A hand-cranked clamp screw is made in two halves, one with a left-hand and one with a right-hand thread, and this part joins them end to end. Measured from the joint's middle, each half has a plain 13.46 mm spigot from 1 to 23 mm, with a 6 mm cross hole at 11 mm. Spring pins of 6 x 28 mm go through these holes. When the clamp is closed, plates with 32 mm holes come to 11 mm from the middle, and the clamp's nuts to 26 mm. The clamp pulls the halves apart with up to 8 kN, while 15 N m passes through. It is used outdoors; 150 a year will do.

The closing plates set the outside: the coupling must pass through their 32 mm holes. A 28 mm sleeve leaves 2 mm all round and just takes the full length of the pins. It is 42 mm long, so it ends 5 mm short of the nuts and 2 mm short of the screws' shoulders.

A threaded joint could unscrew when the crank is turned back, so the pins carry both pull and torque. With a 13.5 mm bore the wall is 7.25 mm thick. At 8 kN the pin presses on 2 x 7.25 x 6 = 87 mm², which is 92 MPa; the torque adds about 17 MPa at right angles. C45 takes that without heat treatment.

The sleeve is turned from bar, and the bore is reamed so that the two halves run in line. The cross holes are reamed at 10 and 32 mm from one end, to match those in the spigots. A black finish adds no thickness to the bore.

The model, in OpenSCAD:

```openscad
// Screw coupling. Its axis is z, with one end at z = 0 and the joint's middle at z = 21.

$fn = 96;
eps = 0.01;

SIDES = [-1, 1];  // the two ways from the joint's middle
LEAD = 0.5;  // chamfer on turned edges
TR_CORE = 13.5;
SCREW_PIN_Y = 11;
PIN_D = 6;
COUPLING_D = 28;
COUPLING_L = 42;

COUPLING_PINS = [for (s = SIDES) COUPLING_L / 2 + s * SCREW_PIN_Y];

// (r, z) section of a turned tube, with a lead-in on every edge
module half_section(d, bore, length) {
    ro = d / 2;
    ri = bore / 2;
    polygon([
        [ro - LEAD, 0], [ro, LEAD],
        [ro, length - LEAD], [ro - LEAD, length],
        [ri + LEAD, length], [ri, length - LEAD],
        [ri, LEAD], [ri + LEAD, 0]
    ]);
}

module screw_coupling() {
    difference() {
        rotate_extrude()
            half_section(COUPLING_D, TR_CORE, COUPLING_L);
        for (z = COUPLING_PINS)
            translate([0, 0, z])
                rotate([0, 90, 0])
                    cylinder(d = PIN_D, h = COUPLING_D + 2 * eps, center = true);
    }
}

screw_coupling();
```
